A sprung drive wheel hangs from a plate that slides up and down on four upright rods. Design the rod; we need 480 a year.

Datum: the plate's underside, 300 mm above the floor. The plate is 20 mm thick, with a 20 mm locating hole for each rod and four 9 mm holes round it on a 40 mm circle.

The rod runs in a fixed sleeve that reaches from 22 to 174 mm below the datum. The sleeve has bushes of 25 mm bore, each 2 mm inside its end; its end faces are 28 mm inside and 34 mm outside. The plate must come to rest on the sleeve after sinking 10 mm.

At the bottom a spring seat is held by an M10 screw. Its socket takes a 25 mm rod, and the socket's floor is 198 mm below the datum.

In an emergency stop the tyre drags at the floor with 4 kN, shared by the four rods. Dusty indoor air, constant small strokes.

The drag is 1 kN per rod, 300 mm below the plate, so the joint at the top has to carry 300 N m. A 20 mm spigot alone would see about 380 MPa. I give the rod a flange of 56 mm, 12 mm thick, with four M8 threads. Two screws, 42 mm from the flange's far edge, then take about 3.6 kN each. The spigot only locates.

The flange's underside is 12 mm below the plate, so it meets the sleeve after exactly 10 mm.

Just under the flange the 24.92 mm rod sees 288 N m, or 190 MPa, which suits 42CrMo4. A 1.5 mm fillet eases that corner and still enters the sleeve's 28 mm mouth.

The bottom end has an M10 thread, 25 mm deep. The rod is turned, ground between centres with a wheel dressed to the fillet, and hard chromed against wear in the bushes. The spigot end has a centre hole. At the other end a sharp mouth of the M10 thread would give the centre no seat, so it has a 60° countersink, 13 mm wide at the end face. That leaves 21 mm of full thread, and a ring 5 mm wide to bear on the spring seat.

CAD program (CadQuery, mm):

```python
"""Guide rod. The flange takes the moment of the tyre's pull into the wheel plate; the spigot only locates it.

z = 0 is the rod's lower end, and z points up; the datum, the plate's underside, is at z = 198.
"""

import math
import cadquery as cq

BAY_Z = 200
RUN_FIT = 0.08
SLIP_FIT = 0.04
MOUNT_Z = 300
ROD_D = 25
ROD_SPIGOT_D = 20
ROD_SPIGOT_L = 10
ROD_THREAD = 25
ROD_CENTRE_D = 13
ROD_FLANGE_D, ROD_FLANGE_T, ROD_PCD, ROD_FILLET = 56, 12, 40, 1.5
SPRING_FITTED = 100
SEAT_T = 8
SEAT_L = 14
SEAT_SOCKET = 4
SEAT_Z = BAY_Z - SPRING_FITTED - SEAT_T
ROD_Z = SEAT_Z + SEAT_L - SEAT_SOCKET
ROD_L = MOUNT_Z - ROD_Z
PITCH = {3: 0.5, 4: 0.7, 5: 0.8, 6: 1.0, 8: 1.25, 10: 1.5, 12: 1.75, 16: 2.0}
TAP_DRILL = {3: 2.5, 4: 3.3, 5: 4.2, 6: 5.0, 8: 6.8, 10: 8.5, 12: 10.2, 16: 14.0}


def rod(d, z0, z1):
    return cq.Workplane("XY", origin=(0, 0, z0)).circle(d / 2).extrude(z1 - z0)


def tapped(d, depth):
    """Blind thread upward from z = 0; the core hole goes three pitches further."""
    return rod(d, 0, depth).union(rod(TAP_DRILL[d], 0, depth + 3 * PITCH[d]))


neck = ROD_L - ROD_FLANGE_T
top = ROD_L + ROD_SPIGOT_L

shank = rod(ROD_D - RUN_FIT, 0, neck).faces("<Z").edges().chamfer(0.5)
flange = rod(ROD_FLANGE_D, neck, ROD_L).edges("%CIRCLE").chamfer(0.5)
spigot = rod(ROD_SPIGOT_D - SLIP_FIT, ROD_L, top).faces(">Z").edges().chamfer(0.5)

pin = shank.union(flange).union(spigot)
pin = pin.edges(
    cq.selectors.BoxSelector(
        (-ROD_D, -ROD_D, neck - 0.1), (ROD_D, ROD_D, neck + 0.1), boundingbox=True
    )
).fillet(ROD_FILLET)

pin = pin.cut(tapped(10, ROD_THREAD))
# 60 degree seat for the other centre, in the thread's mouth
pin = pin.cut(
    cq.Workplane(obj=cq.Solid.makeCone(ROD_CENTRE_D / 2, 0, ROD_CENTRE_D / 2 / math.tan(math.radians(30))))
)
# centre hole for grinding
pin = pin.cut(cq.Workplane(obj=cq.Solid.makeCone(0, 1.75, 3, pnt=cq.Vector(0, 0, top - 3))))
# M8
pin = pin.cut(
    cq.Workplane("XY", origin=(0, 0, neck))
    .polarArray(ROD_PCD / 2, 45, 360, 4)
    .circle(8 / 2)
    .extrude(ROD_FLANGE_T)
)

result = pin
```
